Design the right ear of a toy dog, which should swing freely and hang plumb while the head tips forward by up to 64°. It shares a 3 mm steel axle with the other ear, and the axle's end stands 3.9 mm out of the bearing's outer face; the bearing hole is 9.6 mm deep and widens from 5.8 mm inside to 6.0 mm at that face. As the ear swings forward it passes a cheek that bulges about 2 mm beyond the bearing's face, some 32 mm from the axis; children will tug at the ear, and 200,000 are needed a year.

To hang plumb the ear needs its weight well below the axle and little friction. I make it 42 mm long and 21 mm wide, with only 6 mm of that length above the axis.

It is an ABS moulding with 1.5 mm walls, open toward the head and parted at that open side. The open side slants outward by 10°. At 32 mm from the axis this gives 5.6 mm of extra room, so the ear passes the cheek; a flat one set close to the bearing would strike it.

A peg 5.4 mm across at its tip and 6.5 mm long runs in the bearing with about 0.2 mm of play a side. The axle is pressed into a blind 2.97 mm hole through the peg, so its end doesn't show. It is gripped over about 10 mm for resistance to tugging, and the interference strains the plastic by only 1%.

CAD program (build123d, mm):

```python
"""Right ear. x is forward, z up, and the head lies toward +y. The origin is on the axle's line, 0.3 mm outside the bearing's outer face."""

import math
from functools import cache
from build123d import *

LIMB_WALL = 1.5  # forelegs and ears
DRAFT, FINE_DRAFT, SKIN_DRAFT, SHUT_OFF = 1, 0.6, 2, 3
THICK_SHAFT = 3
LIGHT_GRIP = 0.03
EAR = [(0, -8, 8.5, 14, 0, 1, 6, 2.6, 0), (-0.5, -23, 10.5, 13, 0, 1, 6, 2.4, 3)]  # about its peg: top, lobe
POLE = 88.5
EAR_SPINE = [(0, -3, -90, -POLE, 0), (0, -3, -90, 0, 8), (0, -24, -90, 0, 8), (0, -24, -90, POLE, 8)]
EAR_Y = 28.4
EAR_FLARE = 10
EAR_PEG = 6.5
EAR_PEG_D = 5.4
EAR_AXLE_L = 64


def slope(degrees):
    return math.tan(math.radians(degrees))


def from_left(at, y=0, angle=0):
    """At (x, z), with z along the dog's y and x raised by the angle."""
    return Plane((at[0], y, at[1]), x_dir=(math.cos(math.radians(angle)), 0, math.sin(math.radians(angle))), z_dir=(0, 1, 0)).location


def cone(start, end, d, draft=0):
    """A round boss or hole, d across at its start, that widens by the draft toward its end."""
    way = Vector(end) - Vector(start)
    at = Plane(start, z_dir=way)
    return Solid.make_cone(d / 2, d / 2 + way.length * slope(draft), way.length, at) if draft else Solid.make_cylinder(d / 2, way.length, at)


def post(at, y0, y1, d, draft=0):
    """The same along y, at (x, z)."""
    return cone((at[0], y0, at[1]), (at[0], y1, at[1]), d, draft)


def turned(*profile):
    """A body of revolution about z through (radius, z)."""
    with BuildPart() as body:
        with BuildSketch(Plane.XZ):
            Polygon(*profile, align=None)
        revolve(axis=Axis.Z)
    return body.part


def depth(form, x, y, z):
    """How far a point lies outside a sculpted form, whose sides lean in from y = 0 by the draft."""
    total = math.inf
    for cx, cz, rx, rz, lean, base, rise, n, blend in form:
        c, s = math.cos(math.radians(lean)), math.sin(math.radians(lean))
        a, b, h = abs((x - cx) * c - (z - cz) * s) / rx + 1e-6, abs((x - cx) * s + (z - cz) * c) / rz, max(y - base, 0) / rise
        size = (a**n + b**n + h**n) ** (1 / n)
        gap = (size - 1) * size ** (n - 1) / math.hypot(a ** (n - 1) / rx, b ** (n - 1) / rz, h ** (n - 1) / rise)
        total = min(total, gap) - (max(2 * blend - abs(total - gap), 0) ** 2 / (8 * blend) if blend else 0)
    return total + y * slope(SKIN_DRAFT)


def on_skin(form, start, way, offset=0):
    """Where a line from inside a form leaves its skin, offset outward."""
    (x, y, z), (u, v, w) = start, way
    outside = lambda t: depth(form, x + u * t, y + v * t, z + w * t) - offset
    near = far = 0
    while (gap := outside(far)) < 0:
        near, far = far, far + min(max(-gap, 0.6), 6)
    while far - near > 0.002:
        middle = (near + far) / 2
        near, far = (middle, far) if outside(middle) < 0 else (near, middle)
    return Vector(x + u * far, y + v * far, z + w * far)


def sections(form, spine, points, offset, floor):
    """The form's half sections along its spine, which is eased at its stations. They start 3 under the floor."""
    stations = [[p + (q - p) * k / b[4] for p, q in zip(a[:4], b[:4])] for a, b in zip(spine, spine[1:]) for k in range(b[4])] + [spine[-1][:4]]
    for _ in range(6):
        stations[1:-1] = [[(p + 2 * q + r) / 4 for p, q, r in zip(*three)] for three in zip(stations, stations[1:], stations[2:])]
    rows = []
    for x, z, heading, opening in stations:
        ahead, across = Vector(1, 0, 0).rotate(Axis.Y, -heading), Vector(0, 0, 1).rotate(Axis.Y, -heading)
        ways = [ahead * slope(opening) + across * math.cos(math.pi * k / points) + Vector(0, math.sin(math.pi * k / points), 0) for k in range(points + 1)]
        rows.append([on_skin(form, (x, floor - 3, z), way.normalized(), offset) for way in ways])
    return rows


def sculpt(form, spine, points, offset=0, floor=0, past=0, flare=0):
    """The solid half of a form on the +y side of its floor, lofted through its sections. offset: -wall gives the room inside,
    which runs past the floor; flare slants the floor, so that what hangs below z = 0 stands further out."""
    rows = [[p - Vector(0, p.Z * slope(flare), 0) for p in row] for row in sections(form, spine, points, offset, floor)]
    skin = Shell.make_loft([Wire(Edge.make_spline(row, parameters=list(range(points + 1)))) for row in rows]).face()
    block = Solid.make_box(400, 100, 400, Plane((-200, 0, -200))).rotate(Axis.X, flare).translate((0, floor - past, 0))
    return min(block.split(skin, Keep.ALL), key=lambda solid: solid.volume)


def bore(d, z0, z1, lead=0.3, blind=False):
    """A hole along z with a lead-in at each mouth; a blind one ends at z1."""
    end = [(d / 2, z1)] if blind else [(d / 2, z1 - lead), (d / 2 + lead, z1)]
    return turned((0, z0), (d / 2 + lead, z0), (d / 2, z0 + lead), *end, (0, z1))


def hollowed(outside, hollow, left=True):
    with BuildPart() as piece:
        add(outside)
        add(hollow, mode=Mode.SUBTRACT)
        if not left:
            mirror(about=Plane.XZ, mode=Mode.REPLACE)
    return piece.part


@cache
def ear_form():
    """An open shell that flares from the head, with a peg on which it swings."""
    end = EAR_AXLE_L / 2 - EAR_Y + 0.4
    socket = bore(THICK_SHAFT - LIGHT_GRIP, -EAR_PEG, end, blind=True).moved(from_left((0, 0))).fuse(post((0, 0), end, end + 0.8, THICK_SHAFT - LIGHT_GRIP, -SHUT_OFF))
    peg = lambda top: post((0, 0), -EAR_PEG, 0, EAR_PEG_D, FINE_DRAFT).fuse(post((0, 0), 0, top, EAR_PEG_D + 1.3, DRAFT))
    with BuildPart() as outside:
        add([sculpt(EAR, EAR_SPINE, 20, flare=EAR_FLARE), peg(3)])
    with BuildPart() as hollow:
        add(sculpt(EAR, EAR_SPINE, 16, -LIMB_WALL, past=1, flare=EAR_FLARE))
        add(peg(10), mode=Mode.SUBTRACT)
        add(socket)
    return outside.part, hollow.part


result = hollowed(*ear_form(), left=False)
```
